This is the rear half of the handle of a baby nail clipper. It closes against a front half and holds the tails of two steel jaws. Y runs from the handle's round end, Z rearward from the joint plane.

- Jaw tails: 9 mm wide, 1.2 mm thick on each side of the joint plane, from Y 37 to 50, with 2.6 mm holes through both at Y 45.3.
- Rivet head on the tail: 3.5 mm across, 1.2 mm high, at Y 41.
- Ahead of Y 50 the jaw's rear face climbs from Z 1.2 by 0.074 mm per mm, and must be free to bend.
- The front half follows your joint. Whatever enters it at Y 45.3 may reach 2.2 mm past the joint plane.
- A 90 N pull on the jaws must not free them.
- Fills an adult's fingers, within 60 x 32 mm and 7 mm behind the joint plane.
- Often rinsed; no water in any hollow.
- 200,000 a year.

A grip this full would sink if it were solid, so I mould a crowned ABS shell, 28.4 mm wide and 6 mm deep, with a 2.5 mm wall round a hollow bulb. The hollow stops at Y 35, and a cross wall parts it from the tails. A tongue 0.5 mm wide runs round the rim and along that wall. Its 0.3 mm ridge melts in ultrasonic welding and seals the bulb.

The tails lie in a bed with 0.1 mm of play. Crush ribs reach 0.07 mm into them to take it up. Ahead of Y 49 the bed opens to 1.8 mm deep, so that the leaf can bend.

A 2.4 mm peg goes through both tails and 2.1 mm past the joint plane. With both ends held, 90 N puts 90 / (2 x 4.5 mm²) = 10 MPa of shear on it. A short chin runs on to Y 57 behind the lower jaw, and carries the gate where the steel hides it.

The part in FreeCAD (millimetres):

```python
"""Back shell."""

import math
import FreeCAD as App
import Part
from FreeCAD import Vector

JAW_W = 9
JAW_T, HEAD_Z = 1.2, 3.2  # jaw's strip, and how far behind the joint plane the peg is rooted in the shell
HEEL_Y = 50
TAIL_Y = 37
RIVET_Y = 41
PEG_Y = 45.3
RIVET_HEAD_D = 3.5
RIVET_HEAD_H = 1.2
OUTSIDE = [(0, 0.8, 0.5, 0.4), (0.4, 3, 1.8, 0.4), (1.4, 5.3, 3, 0.4), (3, 7.5, 4, 0.4), (5, 9.3, 4.7, 0.4), (8, 11.2, 5.3, 0.4),
           (12, 12.9, 5.7, 0.4), (16, 13.8, 5.9, 0.4), (21, 14.2, 6, 0.4), (26, 13.7, 5.8, 0.4), (31, 12.3, 5.4, 0.4),
           (35, 10.8, 5, 0.5), (40, 9, 4.7, 0.7), (45, 7.4, 4.6, 0.9), (49, 6.3, 4.5, 1), (53, 5.3, 4.4, 1), (57, 4.3, 4.2, 1)]
INSIDE = [(2.5, 1, 0.4, 0.3), (3.5, 4.2, 1.4, 0.3), (5, 6.1, 2.1, 0.3), (8, 8.3, 2.8, 0.3), (12, 10.3, 3.2, 0.3),
          (16, 11.3, 3.4, 0.3), (21, 11.7, 3.5, 0.3), (26, 11.2, 3.3, 0.3), (31, 9.7, 2.8, 0.3), (35, 8.2, 2, 0.4)]
NECK_Y = 53.2
WALL_R = 1
DRAFT = 2
CHIN_Z = 2.3
CHIN_R = 1.2
PLAY, MOUTH_Y, MOUTH_H = 0.1, 49, 1.8  # round tails and rivet, and room for the leaves to bend
CRUSH_YS, CRUSH_R, CRUSH = (38.5, 48.4), 0.5, 0.07  # crush ribs, drawn as moulded, reaching into the tails
PEG_D = 2.4
PEG_H = 2.1
TONGUE_W = 0.5
TONGUE_H = 0.4
SEAM_IN = 0.95
RIDGE_H = 0.3  # melts in the weld; drawn as moulded, reaching into the front shell
SLOT_W = JAW_W + 2 * PLAY


def crown(sections):
    """Half a teardrop, from its rim up, with draft."""
    wires = []
    for y, w, h, full in sections:
        top, lean = h * 16 / 15, w - h * math.tan(math.radians(DRAFT))  # the arch peaks at about h
        arch = [(w, 0), (lean, top), (full * w, top), (-full * w, top), (-lean, top), (-w, 0)]
        curve = Part.BezierCurve()
        curve.setPoles([Vector(x, y, z) for x, z in arch])
        base = Part.makeLine(Vector(-w, y, 0), Vector(w, y, 0))
        wires.append(Part.Wire([curve.toShape(), base]))
    return Part.makeLoft(wires, True, False, False, 8)


def round_end(solid, radius):
    """Fillet the arch at the far end of a crown."""
    arch = max(solid.Edges, key=lambda e: e.CenterOfMass.y + e.CenterOfMass.z)
    return solid.makeFillet(radius, [arch])


def tail_slot():
    """Blind bed of the riveted tails, which opens out round the leaves. Two rings of crush ribs grip them and shut out dirt."""
    end, bed = TAIL_Y - PLAY, JAW_T + PLAY
    outline = [(end, 0), (NECK_Y, 0), (NECK_Y, MOUTH_H), (HEEL_Y, MOUTH_H), (MOUTH_Y, bed), (end, bed), (end, 0)]
    profile = Part.makePolygon([Vector(-SLOT_W / 2, y, z) for y, z in outline])
    slot = Part.Face(profile).extrude(Vector(SLOT_W, 0, 0))
    rib_x = JAW_W / 2 + CRUSH_R - CRUSH
    for y in CRUSH_YS:
        for x in (-rib_x, rib_x):
            slot = slot.cut(Part.makeCone(CRUSH_R - CRUSH, CRUSH_R + CRUSH, 2 * JAW_T, Vector(x, y, 0)))
        slot = slot.cut(
            Part.makeCylinder(CRUSH_R, 2 * JAW_W, Vector(-JAW_W, y, JAW_T + CRUSH_R - CRUSH), Vector(1, 0, 0))
        )
    # Pocket for the rivet's head
    pocket = Part.makeCylinder(RIVET_HEAD_D / 2 + 2 * PLAY, bed + RIVET_HEAD_H + PLAY, Vector(0, RIVET_Y, 0))
    top = max(pocket.Edges, key=lambda e: e.CenterOfMass.z)
    return slot.fuse(pocket.makeFillet(WALL_R, [top]))


def seam(*corners):
    """A section run round the shells' rim and along the cross wall, so that the weld seals the bulb."""
    side = [(w, y) for y, w, *_ in OUTSIDE if 0 < y <= MOUTH_Y]
    curve = Part.BSplineCurve()
    curve.interpolate([Vector(x, y, 0) for x, y in [(-w, y) for w, y in side[::-1]] + [(0, 0)] + side])
    rim = curve.toShape()
    y = (INSIDE[-1][0] + TAIL_Y - PLAY) / 2
    # The rim is widest at the cross wall, from there to the neck
    neck = rim.common(Part.makeBox(4 * JAW_W, HEEL_Y, 2, Vector(-2 * JAW_W, y, -1)))
    x = max(v.X for v in neck.Vertexes) - SEAM_IN - TONGUE_W / 3
    across = Part.makeLine(Vector(-x, y, 0), Vector(x, y, 0))
    beads = []
    for path, inset in ((rim, SEAM_IN), (across, 0)):
        start = path.valueAt(path.FirstParameter)
        along = path.tangentAt(path.FirstParameter)
        outward = along.cross(Vector(0, 0, 1))
        points = [start + outward * (u - inset) + Vector(0, 0, v) for u, v in corners]
        profile = Part.makePolygon(points + points[:1])
        beads.append(Part.Wire([path]).makePipeShell([profile], True, False))
    return beads[0].fuse(beads[1])


def hollow():
    """The sealed room in the bulb."""
    return round_end(crown(INSIDE), WALL_R)


back = round_end(crown(OUTSIDE), CHIN_R)
# Past the neck only a chin runs on, behind the lower jaw
back = back.cut(Part.makeBox(2 * JAW_W, JAW_W, CHIN_Z, Vector(-JAW_W, NECK_Y, 0)))
back = back.cut(hollow()).cut(tail_slot())
# Peg through both tails into the front shell
peg = Part.makeCylinder(PEG_D / 2, PEG_H + HEAD_Z, Vector(0, PEG_Y, -PEG_H))
tip = min(peg.Edges, key=lambda e: e.CenterOfMass.z)
back = back.fuse(peg.makeChamfer(PEG_D / 10, [tip]))
# Tongue, with a ridge that melts into the floor of the front shell's groove
half = TONGUE_W / 2
back = back.fuse(
    seam((-half, half), (-half, -TONGUE_H), (0, -TONGUE_H - RIDGE_H), (half, -TONGUE_H), (half, half))
)

result = back.removeSplitter()
Part.show(result)
```
